The rolling forearm of a robot begins with this part, which joins a reducer to the fork ahead. Datum is the reducer's output face, axis forward. The output is Ø54 and has twelve M3 threads on a 40 mm circle. A spinning Ø24 shaft end stands 1 mm out of it, and a Ø17 cable liner passes through the middle. The reducer's fixed housing stands round the output, Ø64 up to 3.5 mm behind the datum, with a Ø84 flange from 13 to 20 mm back. The fork seats 52.5 mm ahead, with a Ø50 spigot 3 mm long, four M6 screws at ±8.5 mm across and ±30.5 mm up, and a Ø5 dowel 33 mm to the left. Behind, the fixed elbow has a Ø85 nose from 20 to 48.5 mm back, ending at a shoulder. Hose water must be kept from the gap. Loads are 34 N m of roll torque and 100 N m of bending. The joint's zero must be found with a gauge whose two Ø4 pins enter this part and a hole in the elbow's left side, 52 mm back and level with the axis. 300 a year.

One piece has to be flange, spacer and water guard. It is cast in A356 with a cored hollow, then turned all over outside to Ø94 and painted.

An 8 mm web bolts to the output and is centred by a 2.5 mm deep Ø54 recess. Twelve M3 screws at 2 kN hold 12 × 2 × 0.15 × 20 = 72 N m by friction, against 34. A Ø27 relief, 2 mm deep, clears the spinning shaft, and the liner sits in a Ø17 bore.

Ahead of the web the hollow is Ø82, leaving 6 mm walls. A 13 mm ring at the front takes the M6 threads, the dowel and the fork's spigot.

Behind, a skirt of Ø87 bore laps the nose by 27.5 mm with a 1 mm gap all round. Grease put in through an M4 hole fills this labyrinth, so no lip rubs. A reamed Ø4 hole takes the gauge. A shallow groove runs round the outside.

The part in build123d (millimetres):

```python
"""Forearm tube. Z runs forward from the reducer's output face, X to the left and Y up; names with _X count forward from the elbow's axis, 123.5 behind that face."""

import math
from functools import cache
from typing import NamedTuple
from build123d import *

def level(z, way=1, x=0, y=0):
    """A face that looks along Z (way 1) or against it; its u is X."""
    return Plane((x, y, z), x_dir=(1, 0, 0), z_dir=(0, 0, way))


def across(y, way, x=0, z=0):
    """A face that looks along Y (way 1) or against it; its u is X, its v is -way * Z."""
    return Plane((x, y, z), x_dir=(1, 0, 0), z_dir=(0, way, 0))


def along(x, way, y=0, z=0):
    """A face that looks along X (way 1) or against it; its u is Y, its v is way * Z."""
    return Plane((x, y, z), x_dir=(0, 1, 0), z_dir=(way, 0, 0))


def ring(circle, count, start=0.0):
    """Spots on a bolt circle."""
    return [(circle / 2 * math.cos(a), circle / 2 * math.sin(a)) for a in (math.radians(start + 360 * k / count) for k in range(count))]


def corners(u, v):
    return [(u, v), (-u, v), (-u, -v), (u, -v)]


PITCH = {3: 0.5, 4: 0.7, 5: 0.8, 6: 1, 8: 1, 12: 1.5, 16: 1.5, 18: 1, 20: 1.5, 28: 1.5}  # from M8 up the threads are fine
CLEAR = {3: 3.4, 4: 4.5, 5: 5.5, 6: 6.6}
RUN_OUT = 2.5  # pitches of core hole under a blind thread
LEAD = 0.5  # lead-in chamfer of seats and spigots
GAUGE = 4
GAUGE_DEEP = 4


class Cut(NamedTuple):
    """Round features in a face whose normal points out of the metal."""

    kind: str  # drill (through), pilot (blind), reamed pilot (to the drill's point), tap (blind), tap through, ream, sink (flat bottom), bore, seat (H7 with a lead-in)
    at: Plane
    d: float
    depth: float
    spots: list = [(0, 0)]


def gauge_hole(at):
    return Cut("reamed pilot", at, GAUGE, GAUGE_DEEP)


class Hollow(NamedTuple):
    """A hollow strain wave unit, by its own z: the flange seats on 0, the output looks along z, the input end against it."""

    name: str
    flange_d: float
    flange: float
    circle: float
    screw: float
    body_d: float
    depth: float
    output_z: float
    length: float
    bore: float
    shaft_d: float
    output_d: float
    output_circle: float
    input_d: float
    input_circle: float
    input_screw: float
    grams: tuple  # housing, output, input shaft

    @property
    def input_z(self):
        return self.output_z + 1 - self.length


STOCK = 2.5  # left on a casting where it is machined; the foundry delivers the castings aged to T6
R_UNIT = Hollow("strain wave reducer, size 17 high-torque hollow-shaft unit with output spigot, ratio 50, mean load to 34 N m", 84, 7, 74, 3, 64, 28.5, 20, 56.5, 19, 24, 54, 40, 32, 25.5, 3, (680, 200, 120))
HOLLOW_SCREWS = 12
OUTPUT_PILOT = 2.5
SLEEVE_GAP = 1
SHAFT_ROOM = 2
ELBOW_FRONT = 75
R_SEAT = 103.5
R_GAUGE_X = (71.5, 127.5)
TUBE_D, TUBE_X, TUBE_SKIRT_D, TUBE_WEB, TUBE_ROOM_D, TUBE_MOUTH, TUBE_RING = 94, (ELBOW_FRONT + 1, 176), 87, 8, 82, 50, 13
R_OUTPUT_X = R_SEAT + R_UNIT.output_z
TUBE_SEAM_X = 101
TUBE_SEAM = (0.8, 0.4)
TUBE_SCREW_X = 92.5
FORK_SPOTS = corners(8.5, 30.5)
FORK_DOWEL = [(33, 0)]
TUBE_TAPS = Cut("tap through", level(TUBE_X[1] - R_OUTPUT_X), 6, TUBE_RING, FORK_SPOTS)
TUBE_CUTS = [Cut("drill", level(TUBE_WEB), CLEAR[3], TUBE_WEB, ring(R_UNIT.output_circle, HOLLOW_SCREWS)), TUBE_TAPS, Cut("ream", level(TUBE_X[1] - R_OUTPUT_X), 5, 7, FORK_DOWEL)]
TUBE_GREASE_TAP = Cut("tap through", across(TUBE_D / 2, 1, 0, TUBE_SCREW_X - R_OUTPUT_X), 4, (TUBE_D - TUBE_SKIRT_D) / 2 + 0.2)
TUBE_SIDE_CUTS = [TUBE_GREASE_TAP, gauge_hole(along(TUBE_D / 2, 1, 0, R_GAUGE_X[1] - R_OUTPUT_X))]


def broken(profile):
    """The corners of a profile; a third number cuts that corner by a chamfer."""
    out = []
    for before, corner, after in zip(profile[-1:] + profile[:-1], profile, profile[1:] + profile[:1]):
        here = Vector(*corner[:2])
        ends = [here + (Vector(*p[:2]) - here).normalized() * corner[2] for p in (before, after)] if len(corner) > 2 else [here]
        out += [(p.X, p.Y) for p in ends]
    return out


def half_section(profile):
    """The face (radius, z) that is revolved about Z."""
    return Face(Wire.make_polygon([(r, 0, z) for r, z in broken(profile)]))


def spun(profile, at=Plane.XY):
    """A body of revolution about a face's normal."""
    return at * Solid.revolve(half_section(profile), 360, Axis.Z)


def hole_profile(cut):
    r, point = cut.d / 2, math.tan(math.radians(31))
    if cut.kind == "tap":
        core, end = (cut.d - PITCH[cut.d]) / 2, cut.depth + RUN_OUT * PITCH[cut.d]
        return [(0, 0), (r, 0), (r, -cut.depth), (core, -cut.depth), (core, -end), (0, -end - core * point)]
    if cut.kind == "ream":
        return [(0, 0), (r, 0), (r, -cut.depth), (r - 0.1, -cut.depth), (r - 0.1, -cut.depth - 1), (0, -cut.depth - 1 - r * point)]
    if cut.kind == "seat":
        return [(0, 0), (r + LEAD, 0), (r, -LEAD), (r, -cut.depth), (0, -cut.depth)]
    return [(0, 0), (r, 0), (r, -cut.depth), (0, -cut.depth - r * point * ("pilot" in cut.kind))]


def machine(*cuts):
    """Takes holes, threads and seats out of the part that is being built."""
    for cut in cuts:
        tool = spun(hole_profile(cut))
        add([tool.moved(cut.at.location * Pos(*spot)) for spot in cut.spots], mode=Mode.SUBTRACT)


def turned(profile, *cuts):
    """A turned piece with its holes."""
    with BuildPart() as piece:
        revolve(half_section(profile), Axis.Z)
        machine(*cuts)
    return piece.part


def sleeve_d(unit):
    return unit.bore - 2 * SLEEVE_GAP


TUBE_Z = tuple(x - R_OUTPUT_X for x in TUBE_X)
TUBE_PROFILE = [(TUBE_SKIRT_D / 2, TUBE_Z[0], LEAD), (TUBE_D / 2, TUBE_Z[0], LEAD), (TUBE_D / 2, TUBE_Z[1], LEAD), (TUBE_MOUTH / 2, TUBE_Z[1], LEAD), (TUBE_MOUTH / 2, TUBE_WEB), (sleeve_d(R_UNIT) / 2, TUBE_WEB, LEAD),
                (sleeve_d(R_UNIT) / 2, SHAFT_ROOM), (R_UNIT.shaft_d / 2 + 1.5, SHAFT_ROOM), (R_UNIT.shaft_d / 2 + 1.5, 0), (R_UNIT.output_d / 2, 0), (R_UNIT.output_d / 2, -OUTPUT_PILOT, LEAD), (TUBE_SKIRT_D / 2, -OUTPUT_PILOT)]
TUBE_ROOM = [(0, TUBE_WEB + STOCK), (TUBE_ROOM_D / 2, TUBE_WEB + STOCK, 3), (TUBE_ROOM_D / 2, TUBE_Z[1] - TUBE_RING, 3), (0, TUBE_Z[1] - TUBE_RING)]
TUBE_SEAM_Z = tuple(TUBE_SEAM_X - R_OUTPUT_X + way * TUBE_SEAM[0] / 2 for way in (-1, 1))


@cache
def make_flat_ring(bore, d, thick):
    return turned([(bore / 2, 0), (d / 2, 0), (d / 2, thick), (bore / 2, thick)])


with BuildPart() as tube:
    revolve(half_section(TUBE_PROFILE), Axis.Z)
    revolve(half_section(TUBE_ROOM), Axis.Z, mode=Mode.SUBTRACT)
    add(Pos(0, 0, TUBE_SEAM_Z[0]) * make_flat_ring(TUBE_D - 2 * TUBE_SEAM[1], TUBE_D + 2, TUBE_SEAM[0]), mode=Mode.SUBTRACT)
    machine(*TUBE_CUTS, *TUBE_SIDE_CUTS)

result = tube.part
```
